This closes the front of a greenhouse control cabinet, 400 mm wide and 500 mm high, against spray to IP54. It turns between two hinge brackets set 500 mm apart, on 6 mm pins whose axis lies 9 mm in from the left edge and 9 mm behind the front, with a 1.6 mm washer below. Inside, a 14 mm wide foam strip on its back presses on the cabinet's rim, 20 mm in from the edges. The cabinet's body begins 22 mm behind the front face. From the middle of the front, a lamp and three buttons for 22.5 mm holes sit 80 mm to each side, at 28 and 128 mm up; a lock of the same size sits 155 mm to the right. An M6 earth stud is welded on its back. A second M6 stud, for the check that stops the door at 100 degrees, is welded on its top edge, 130 mm to the right of the pin axis and 9 mm behind the front. 150 a year.

A flat sheet would drum when a button is pressed and would leave the gasket's edge open to spray. I fold all four edges back into a pan, the left one 16 mm and the others 18 mm. The flanges stiffen the face, surround the rim and stop short of the cabinet's body, the left one by 6 mm and the others by 4 mm. The left one is shallower because its rear corner swings towards the body as the door turns, and the body lies only 13 mm behind the pin axis. At 18 mm deep the corner would swing 12.7 mm from that axis. The 0.3 mm left is less than the 0.4 mm of play round the pins, so the flange could scrape the body. At 16 mm deep it swings at 11.4 mm, which leaves 1.6 mm. The left ends of the top and bottom flanges start 2 mm further in and clear the body by the same 1.6 mm.

The door is 400 mm wide and 496.8 mm high, which leaves 1.6 mm for the lower washer and the same above. The pin holes go through the top and bottom flanges. At 6.8 mm they leave room for powder and free turning on a 6 mm pin.

The sheet is 2 mm DC01, thick enough for an M6 weld stud. It is laser-cut, folded and powder-coated after the studs are on. Their threads are masked, and so is the earth stud's seat: powder there would cut the door off from earth. The top and bottom flanges run on into the corners, level with the inner faces of the side ones, and stand 2.2 mm off their ends. These gaps lie outside the foam strip.

The five 22.5 mm holes are cut in the flat, so lamp, buttons and lock share one hole size.

The part in CadQuery (millimetres):

```python
"""Door, lying on its back: from the middle of the front, x runs right, y up the door and z outwards."""

import cadquery as cq

WASHER_T = {6: 1.6, 8: 1.6, 10: 2}
CAB_W = 400
CAB_H = 500
DOOR_D = 18
HINGE_FLANGE_D = 16  # the left flange, whose rear corner swings past the cabinet's body
DOOR_H = CAB_H - 2 * WASHER_T[6]
PIVOT_IN = 9
DOOR_T = 2
PIVOT_X = PIVOT_IN - CAB_W / 2
PIN_HOLE = 6.8
DEVICE_HOLE = 22.5
LOCK_X = 155
DOOR_DEVICES = [(-80, 128), (80, 128), (-80, 28), (80, 28)]


def folded(plane, across, along, deep):
    """A sheet with a square bend and a flange at either side."""
    t = DOOR_T
    bend = 2 * t  # outer radius; the inner one is t
    x = across / 2
    return (
        cq.Workplane(plane)
        .moveTo(x, -DOOR_D)
        .lineTo(x, -bend)
        .tangentArcPoint((x - bend, 0), relative=False)
        .lineTo(-x + bend, 0)
        .tangentArcPoint((-x, -bend), relative=False)
        .lineTo(-x, -deep)
        .lineTo(-x + t, -deep)
        .lineTo(-x + t, -bend)
        .tangentArcPoint((-x + bend, -t), relative=False)
        .lineTo(x - bend, -t)
        .tangentArcPoint((x - t, -bend), relative=False)
        .lineTo(x - t, -DOOR_D)
        .close()
        .extrude(along / 2 - 2 * t - 0.2, both=True)
    )


door = folded("XZ", CAB_W, DOOR_H, HINGE_FLANGE_D).union(folded("YZ", DOOR_H, CAB_W, DOOR_D))

# top and bottom flanges run on into the corners
flanges = (
    cq.Workplane("XY", origin=(0, 0, -DOOR_D))
    .rarray(1, DOOR_H - DOOR_T, 1, 2)
    .rect(CAB_W - 2 * DOOR_T, DOOR_T)
    .extrude(DOOR_D - 2 * DOOR_T - 0.2)
)
door = door.union(flanges)

device_holes = (
    cq.Workplane("XY")
    .pushPoints([*DOOR_DEVICES, (LOCK_X, 0)])
    .circle(DEVICE_HOLE / 2)
    .extrude(-DOOR_D)
)
pin_holes = (
    cq.Workplane("XZ", origin=(PIVOT_X, 0, -PIVOT_IN))
    .circle(PIN_HOLE / 2)
    .extrude(CAB_H / 2, both=True)
)
door = door.cut(device_holes).cut(pin_holes)

result = door
```
